A small gearmotor sets a mower's cutting height through one pair of spur gears. Design the gear on the lead screw, 50,000 a year.

- The pinion is nylon with 18 teeth, module 1, a pressure angle of 20 degrees and a width of 8 mm. Its axis is 31 mm from the screw's.
- The screw's end is 5.98 mm in diameter, with a flat 2.45 mm from the axis. The gear stands on the step where the flat begins, and a clip sits 8 mm above that.
- It turns at about 120 rpm for a few seconds at a time. Torque is 0.11 N m, with peaks of 0.21 N m.
- No one will grease it after assembly, and the centre distance may vary with temperature and moisture.

The centre distance fixes the teeth: 2 x 31 / 1 - 18 = 44. Acetal runs dry against nylon, and the two unlike plastics wear less than a matched pair.

At the peak the teeth carry 0.21 / 0.022 = 9.5 N. With 8 mm of width and a form factor near 0.39, that is 9.5 / (8 x 1 x 0.39) = 3 MPa, so strength is no problem. The drive flat is the busier place. It is about 3.3 mm wide, and at peak torque its edge sees some 29 MPa, still within what acetal takes. The gear therefore keeps its full 8 mm there, and the bore is 0.08 mm under nominal size for a press fit.

Elsewhere solid plastic would only shrink unevenly and spoil the teeth. Recesses 2.7 mm deep in both faces leave a 2.6 mm web and a rim of similar thickness. The teeth are thinned for backlash, so swelling doesn't jam them.

The gear is injection moulded with all its teeth in one mould half, which keeps them true to each other.

The part in FreeCAD (millimetres):

```python
"""Lift gear."""

import math
import FreeCAD as App
import Part
from FreeCAD import Vector

TIGHT = 0.08
GEAR_MODULE = 1
GEAR_TEETH = 44
GEAR_WIDTH = 8


def section(*corners):
    """A half section (radius, z), to be revolved about z."""
    points = [Vector(r, 0, z) for r, z in corners]
    return Part.Face(Part.makePolygon(points + points[:1]))


def flatted(diameter, flat):
    """A round section with a flat at this distance from its middle."""
    radius = diameter / 2
    half = math.sqrt(radius**2 - flat**2)
    top, bottom = Vector(flat, half, 0), Vector(flat, -half, 0)
    arc = Part.Arc(top, Vector(-radius, 0, 0), bottom).toShape()
    return Part.Face(Part.Wire([arc, Part.LineSegment(bottom, top).toShape()]))


def involute(teeth, backlash=0.3):
    """The outline of a 20 degree spur gear, with a tooth on +x."""
    pitch = GEAR_MODULE * teeth / 2
    base, root, tip = pitch * math.cos(math.radians(20)), pitch - 1.25 * GEAR_MODULE, pitch + GEAR_MODULE

    def unroll(r):
        a = math.acos(min(base / r, 1))
        return math.tan(a) - a

    def half(r):
        return (math.pi * GEAR_MODULE - backlash) / (4 * pitch) + unroll(pitch) - unroll(r)

    def point(r, a):
        return Vector(r * math.cos(a), r * math.sin(a), 0)

    def spline(points):
        curve = Part.BSplineCurve()
        curve.interpolate(points)
        return curve.toShape()

    radii = [root + (tip - root) * k / 5 for k in range(6)]
    step, edges = 2 * math.pi / teeth, []
    for a in (k * step for k in range(teeth)):
        edges += [spline([point(r, a - half(r)) for r in radii]),
                  Part.LineSegment(point(tip, a - half(tip)), point(tip, a + half(tip))).toShape(),
                  spline([point(r, a + half(r)) for r in radii[::-1]]),
                  Part.LineSegment(point(root, a + half(root)), point(root, a + step - half(root))).toShape()]
    return Part.Face(Part.Wire(edges))


rim = GEAR_MODULE * GEAR_TEETH / 2 - 4
gear = involute(GEAR_TEETH).extrude(Vector(0, 0, GEAR_WIDTH))
for face, web in ((0, 2.7), (GEAR_WIDTH, GEAR_WIDTH - 2.7)):
    groove = section((5.6, face), (rim, face), (rim - 0.2, web), (5.8, web))
    gear = gear.cut(groove.revolve(Vector(0, 0, 0), Vector(0, 0, 1), 360))
gear = gear.cut(flatted(6 - TIGHT, 2.45).extrude(Vector(0, 0, GEAR_WIDTH)))

result = gear
Part.show(result)
```
